Behind a welding robot's column a drag chain carries cables up to the arm. Its fixed end needs a seat on the cable mast, an upright steel sheet 4 mm thick.

Requirements, measured sideways from the mast's face and vertically from the chain end's middle:

- The chain is 50 mm wide and centred 37 mm from the mast.
- Its end link rests on a flat area 42 mm wide and 29 mm high, held by two M4 screws 27 and 47 mm from the mast, at mid height.
- The chain lies behind the seat, so its screws enter from behind.
- Chain and cables pull with up to 20 N when the arm stops hard.
- Made 60 times a year.

A flat tab welded to the mast by one edge does this job. It is 60 mm wide and 50 mm high, so the whole seat of the end link, 16 to 58 mm from the mast, lies on metal.

The tab is laser-cut from 4 mm S235, the mast's own thickness, so the two weld evenly. A 20 N pull at 37 mm gives 740 N mm. On a section 50 x 4 that is 740 / 133 = 5.6 MPa.

The thickness is really set by the threads: 4 mm holds nearly six turns of M4, so no nuts are needed in front. The two holes are drilled and tapped after welding, which keeps them in line with the chain. Mast and tab are painted together.

The part in CadQuery (millimetres):

```python
"""Chain foot."""

import cadquery as cq

MAST_X = 312
MAST_T = 4
CHAIN_FOOT = (60, 50)
CHAIN_Z_X = 275
CHAIN_SCREWS = (-10, 10)

foot = (
    cq.Workplane("XZ")
    .center(-CHAIN_FOOT[0] / 2, 0)
    .rect(*CHAIN_FOOT)
    .extrude(MAST_T)
    .translate((0, 0, 0))
)
holes = (
    cq.Workplane("XZ")
    .pushPoints([(CHAIN_Z_X - MAST_X + x, 0) for x in CHAIN_SCREWS])
    .circle(4 / 2)
    .extrude(MAST_T)
)

result = foot.cut(holes)
```
